A welding robot's forearm links the roll spindle to the wrist. From the spindle's face and axis: the spindle has a 76 mm pilot and six M6 on 99 mm. The wrist's foot, 120 mm high and 80 mm wide, seats 684 mm ahead, centred 72 mm left, on four M5 (52 mm up and down; 44 and 82 mm left) and two 4 mm dowels (54 mm up and down, 63 mm left). Behind that face a 90 x 68 mm plate, centred 72 mm left with a 2.5 mm bulge, carries two 40 mm motors reaching 121 mm back; a hand must get at their plugs. A 26 mm torch hose runs along the axis and must swing freely with the wrist about its bend axis, 794 mm out. Wrist and load weigh 14 kg, 8 of them 175 mm beyond that axis. Outdoor use with weld spatter; 50 a year.

The link must be hollow, light and stiff, with a bay on one side only. A cored A356 sand casting gives that shape at fifty a year without a die.

The rear half is a round tube, 114 mm across with 6 mm walls. Wrist and load bend such a tube by only about 0.1 mm over the whole length, so a thicker wall would only add mass. Toward the wrist the body bulges to the left for the motors, and a 6 mm partition keeps them apart from the hose.

Over the last 118 mm the right-hand side is milled open, so the hose leaves into free air and can follow the wrist. A 140 x 76 mm window in the bay's left side lies over the motor plugs and gets a screwed lid.

The end walls are about 20 and 17 mm thick and hold the threads. The core's prints also form both end openings, which supports the long core from both ends. Two cross holes hold the casting down for milling. They lie at mid-height, so they can drain it only when it is rolled onto its side, and with the wrist low, rain that gets into the bay would stand there round the motors. Four 6.6 mm drains therefore go through the underside. For a raised wrist, one lies below the axis, 26 mm ahead of the spindle's face. For a lowered one, two lie 660 mm ahead, below the axis and 45 mm left, one on each side of the partition. In a level forearm these three would leave a puddle about 5 mm deep, because the floor is lowest near the middle. The fourth lies there, below the axis and 430 mm ahead, just behind the partition, where water from both sides reaches it.

The part in FreeCAD (millimetres):

```python
"""Forearm. x runs ahead, y up and z to the right; the spindle's face lies at x = 306, its axis at y = z = 0."""

import math
import FreeCAD as App
import Part
from FreeCAD import Vector


def circle(count, across, first=0, about=(0, 0)):
    """Points on a bolt circle: evenly spaced, or at the angles listed."""
    angles = [first + 360 * k / count for k in range(count)] if isinstance(count, int) else count
    return [(about[0] + across / 2 * math.cos(math.radians(a)), about[1] + across / 2 * math.sin(math.radians(a))) for a in angles]


def corners(wide, high, about=(0, 0)):
    return [(about[0] + i * wide / 2, about[1] + k * high / 2) for i, k in ((-1, -1), (1, -1), (1, 1), (-1, 1))]


FOREARM = 1100
PITCH = {4: 0.7, 5: 0.8, 6: 1}
CLEAR = {6: 6.6}
DRAFT = 1.5
GREASE_PLUG = (6, 6)
LID_DEPTH = 20
LID_AT, LID_SIZE, LID_WINDOW = (822, -4, -120), (164, 100), (140, 76)  # a hand passes, straight onto the wrist motors' plugs
LID_SCREWS = [(LID_AT[0] + x, LID_AT[1] + y) for x in (-70, 0, 70) for y in (-44, 44)]
FOREARM_ROWS = [(306, -57, 57, -57, 57, (2, 2)), (640, -57, 57, -57, 57, (2, 2)), (672, -58, 57, -78, 57, (2, 2.6)), (704, -72, 59, -108, 58, (2.3, 4)), (750, -73, 60, -116, 59, (2.4, 4.5)),
                (880, -72, 62, -116, 59, (2.4, 4.5)), (990, -66, 64, -116, 56, (2.4, 4.5))]
FOREARM_X, FOREARM_WALL, FOREARM_ROOM_X, FOREARM_PILOT, FOREARM_SCREWS = (FOREARM_ROWS[0][0], FOREARM_ROWS[-1][0]), 6, (326, 973), 76, circle(6, 99)
SLOT_X, SLOT_Y, SLOT_Z, PARTITION_X = 872, -46, -28, 745  # the torch cable's way out
SLOT_PLUGS = [(955, 18), (955, 38)]  # blanked threads for a cable guide
WRIST_SCREWS, WRIST_DOWELS = corners(104, 38, (0, -63)), [(-54, -63), (54, -63)]
HYPOID_AT = {"twist": (-18, -90)}  # the axis of a gear shaft in the wrist
MOTOR_PLATE = (90, 68, 6)
MOTOR_PLATE_Z = -72
MOTOR_PLATE_PLAY = 3
SLEEVE_WAY = 30
SPUR_ROOM_R, MOTOR_PLATE_R, MOTOR_PLATE_LAND = SLEEVE_WAY / 2 + 0.5, 9, 3  # the motor plate covers two round gear rooms in the wrist's foot, and bulges round the lower one to keep a land for the sealant
FLANGE_DOWEL = (4, 10)
FOREARM_BOSS = (706, 0, 61)
FOREARM_TOOLING = [(FOREARM_X[0] + 12, 0), FOREARM_BOSS[:2]]
FOREARM_DRAINS = [(FOREARM_X[0] + ahead, z) for ahead, z in ((26, 0), (430, 0), (660, 0), (660, -45))]  # for the wrist high, level and, on each side of the partition, low


def spline(points, start, end):
    """A smooth cubic that passes the points at the parameters 0, 1, 2 and so on, with these derivatives at its ends."""
    count = len(points)
    weights = [(3, 7, 2)] + [(2, 8, 2)] * (count - 4) + [(2, 7, 3)]
    sums, ratios = [points[0] + start * (1 / 3)], [0]
    for point, (before, here, after) in zip(points[1:-1], weights):
        pivot = here - before * ratios[-1]
        sums.append((point * 12 - sums[-1] * before) * (1 / pivot))
        ratios.append(after / pivot)
    poles = [points[-1], points[-1] - end * (1 / 3)]
    for total, ratio in zip(sums[::-1], ratios[::-1]):
        poles.append(total - poles[-1] * ratio)
    poles.append(points[0])
    curve = Part.BSplineCurve()
    curve.buildFromPolesMultsKnots(poles[::-1], [4] + [1] * (count - 2) + [4], [float(k) for k in range(count)], False, 3)
    return curve.toShape()


def rib(x, y0, y1, z0, z1, n, slope):
    """The outline across X at x: y0 to y1 wide at height 0, z0 to z1 high. n, above and below: 2 an ellipse, 3 full, 6 nearly square. Both halves lean in from height 0 by slope, the draft."""
    y, half, edges = (y0 + y1) / 2, (y1 - y0) / 2, []
    for high, power in zip((z1, z0), n):
        lean = min(slope * abs(high), 0.6 * half)
        turns = [k * math.pi / 400 for k in range(401)]
        rise = [abs(math.sin(t)) ** (2 / power) if 0 < k < 400 else 0 for k, t in enumerate(turns)]
        fine = [Vector(x, y + (half - lean * r) * math.copysign(abs(math.cos(t)) ** (2 / power), math.cos(t)), high * r) for t, r in zip(turns, rise)]
        run = [0]
        for a, b in zip(fine, fine[1:]):
            run.append(run[-1] + (b - a).Length)
        points = [fine[0]]
        for k in range(1, 12):
            s = run[-1] * k / 12
            i = max(j for j, length in enumerate(run) if length <= s)
            points.append(fine[i] + (fine[i + 1] - fine[i]) * ((s - run[i]) / (run[i + 1] - run[i])))
        points.append(fine[-1])
        ways = [Vector(0, -lean, way * high).normalize() * (run[-1] / 12) for way in (1, -1)]
        edges.append(spline(points, *ways))
    return Part.Wire(edges)


def even(rows):
    """Rows at even steps, on curves that pass through the given ones and never overshoot them: a loft through uneven sections bulges."""
    flat = [(*r[:5], *r[5]) for r in rows]
    steps = [math.hypot(b[0] - a[0], max(abs(v - u) for u, v in zip(a[1:5], b[1:5]))) for a, b in zip(flat, flat[1:])]
    rates = [[(v - u) / h for u, v in zip(a, b)] for a, b, h in zip(flat, flat[1:], steps)]
    slopes = [rates[0], *([2 * p * q / (p + q) if p * q > 0 else 0 for p, q in zip(a, b)] for a, b in zip(rates, rates[1:])), rates[-1]]
    out, count = [], min(max(round(sum(steps) / 15), 20), 40)
    for i in range(count):
        s, k = i * sum(steps) / (count - 1), 0
        while k < len(steps) - 1 and s > steps[k]:
            s, k = s - steps[k], k + 1
        t, h = s / steps[k], steps[k]
        r = [(1 + 2 * t) * (1 - t) ** 2 * a + t * (1 - t) ** 2 * h * p + t * t * (3 - 2 * t) * b + t * t * (t - 1) * h * q for a, b, p, q in zip(flat[k], flat[k + 1], slopes[k], slopes[k + 1])]
        out.append((*r[:5], (r[5], r[6])))
    return out


def laid(rows, wall, past):
    if wall:
        inner = []
        for k, r in enumerate(rows):
            a, b = rows[max(k - 1, 0)], rows[min(k + 1, len(rows) - 1)]
            sides = [r[i] + wall * math.hypot(1, (b[i] - a[i]) / (b[0] - a[0])) * (1 if i % 2 else -1) for i in range(1, 5)]
            inner.append((r[0], *sides, r[5]))
        first, last = inner[0], inner[-1]
        rows = [(first[0] - past, *first[1:]), *inner[1:-1], (last[0] + past, *last[1:])]
    return even(rows)


def body(rows, wall=0.0, past=1.0):
    """A smooth solid along X through rows (x, y0, y1, z0, z1, n).
    With wall: the room inside, which runs past the ends."""
    rows = laid(rows, wall, past)
    near = [(rows[max(k - 1, 0)], rows[min(k + 1, len(rows) - 1)]) for k in range(len(rows))]
    steep = [min(math.hypot(1, max(abs(b[1] - a[1]), abs(b[2] - a[2])) / (b[0] - a[0])), 4) for a, b in near]
    return Part.makeLoft([rib(*r, math.tan(math.radians(DRAFT)) * s) for r, s in zip(rows, steep)], True, False, False, 8)


AXES = {"X": Vector(1, 0, 0), "Y": Vector(0, 1, 0), "Z": Vector(0, 0, 1)}
ORIGIN = [(0, 0)]


def station(axis, level, point):
    """A point on that level of the axis."""
    u, v = point
    return Vector(*{"X": (level, u, v), "Y": (u, level, v), "Z": (u, v, level)}[axis])


def tangents(wheels):
    """For circles (centre, radius) in anticlockwise order: the angle of the outward normal on each straight between two."""
    pairs = zip(wheels, wheels[1:] + wheels[:1])
    return [math.degrees(math.atan2(q[1] - p[1], q[0] - p[0]) - math.acos((r - s) / math.dist(p, q))) for (p, r), (q, s) in pairs]


def banded(wheels, z=0):
    """The outline of a band drawn tight round circles."""
    normals = tangents(wheels)
    arcs = [[Vector(*p, z) for p in circle([a, a + (b - a) % 360 / 2, b], 2 * r, about=c)] for (c, r), a, b in zip(wheels, normals[-1:] + normals, normals)]
    edges = []
    for arc, following in zip(arcs, arcs[1:] + arcs[:1]):
        edges.append(Part.Arc(*arc).toShape())
        edges.append(Part.LineSegment(arc[2], following[0]).toShape())
    return Part.Wire(edges)


def oblong(wide, high, radius, about, z):
    return banded([(c, radius) for c in corners(wide - 2 * radius, high - 2 * radius, about)], z)


def drill(across, a, b, at=ORIGIN, axis="Z"):
    way = AXES[axis] * math.copysign(1, b - a)
    return [Part.makeCylinder(across / 2, abs(b - a), station(axis, a, p), way) for p in at]


def seat(across, mouth, floor, lead=0.5):
    """A bore along x that fits, with its lead-in chamfer."""
    return drill(across, mouth, floor, axis="X") + [Part.makeCone(across / 2 + lead, across / 2, lead, Vector(mouth, 0, 0), AXES["X"])]


def tap(size, mouth, end, at=ORIGIN, axis="Z"):
    """A blind thread; its core hole goes three pitches deeper."""
    return drill(size, mouth, end, at, axis) + drill(size - PITCH[size], end, end + math.copysign(3 * PITCH[size], end - mouth), at, axis)


def lid_pad():
    """A cast pad, which narrows towards its face."""
    (x, y, face), (long, wide) = LID_AT, LID_SIZE
    lean = 22 * math.tan(math.radians(DRAFT))
    root = oblong(long + 4, wide + 4, 12, (x, y), face + 22)
    tip = oblong(long + 4 - 2 * lean, wide + 4 - 2 * lean, 12 - lean, (x, y), face)
    return Part.makeLoft([root, tip], True, True)


def lid_opening():
    face = LID_AT[2]
    window = Part.Face(oblong(*LID_WINDOW, 10, LID_AT[:2], face)).extrude(Vector(0, 0, LID_DEPTH))
    return [window] + tap(4, face, face + 7, LID_SCREWS)


def forearm_outside():
    x, y, face = FOREARM_BOSS
    boss = Part.makeCone(9 + (face - 40) * math.tan(math.radians(7)), 9, face - 40, Vector(x, y, 40))
    return body(FOREARM_ROWS).fuse(lid_pad()).fuse(boss)


def forearm_room():
    start, end = FOREARM_ROOM_X
    room = body(FOREARM_ROWS, FOREARM_WALL).common(Part.makeBox(end - start, 2000, 2000, Vector(start, -1000, -1000)))
    for start, low, high in ((PARTITION_X, SLOT_Z - FOREARM_WALL, SLOT_Z), (SLOT_X - 10, SLOT_Z, SLOT_Z + 2)):  # the wall between torch cable and motors, with stock where the slot is milled
        room = room.cut(Part.makeBox(FOREARM - start, 200, high - low, Vector(start, -100, low)))
    return room


def cable_slot():
    points = [(SLOT_X, 90), (SLOT_X, SLOT_Y), (FOREARM_X[1] + 30, SLOT_Y - 12), (FOREARM_X[1] + 30, 90), (SLOT_X, 90)]
    slot = Part.Face(Part.makePolygon([Vector(x, y, SLOT_Z) for x, y in points])).extrude(Vector(0, 0, 70 - SLOT_Z))
    corner = [e for e in slot.Edges if e.BoundBox.XMax < SLOT_X + 1 and e.BoundBox.YMax < SLOT_Y + 1]
    return slot.makeFillet(12, corner)


def motor_plate_room(play=0):
    first, *others = [(at, MOTOR_PLATE_R + play / 2) for at in corners(MOTOR_PLATE[0] - 2 * MOTOR_PLATE_R, MOTOR_PLATE[1] - 2 * MOTOR_PLATE_R, (0, MOTOR_PLATE_Z))]
    bulge = (HYPOID_AT["twist"], SPUR_ROOM_R + MOTOR_PLATE_LAND + play / 2)
    face = Part.Face(banded([first, bulge, *others]))
    # the outline's x runs along y, its y along z
    face.Placement = App.Placement(Vector(FOREARM_X[1], 0, 0), App.Rotation(Vector(1, 1, 1), 120))
    return face.extrude(Vector(FOREARM_ROOM_X[1] - 1 - FOREARM_X[1], 0, 0))


forearm = forearm_outside().cut(forearm_room())
forearm = forearm.cut(cable_slot())
for tool in seat(FOREARM_PILOT, FOREARM_X[0], FOREARM_ROOM_X[0] + 1):
    forearm = forearm.cut(tool)
forearm = forearm.cut(tap(6, FOREARM_X[0], FOREARM_X[0] + 13, FOREARM_SCREWS, "X"))
forearm = forearm.cut(motor_plate_room(MOTOR_PLATE_PLAY))
forearm = forearm.cut(drill(FLANGE_DOWEL[0], FOREARM_X[1], FOREARM_X[1] - FLANGE_DOWEL[1] / 2 - 1.5, WRIST_DOWELS, "X"))
forearm = forearm.cut(tap(5, FOREARM_X[1], FOREARM_X[1] - 9.5, WRIST_SCREWS, "X"))
forearm = forearm.cut(lid_opening())
forearm = forearm.cut(drill(GREASE_PLUG[0], SLOT_Z, SLOT_Z - FOREARM_WALL, SLOT_PLUGS))
forearm = forearm.cut(drill(6, FOREARM_BOSS[2], 40, [FOREARM_BOSS[:2]]))
for point, top in zip(FOREARM_TOOLING, (60, 0)):  # cross holes, by which it is screwed down for milling
    forearm = forearm.cut(drill(CLEAR[6], top, LID_AT[2], [point]))
forearm = forearm.cut(drill(CLEAR[6], -80, 0, FOREARM_DRAINS, "Y"))  # through the underside only

result = forearm
Part.show(result)
```
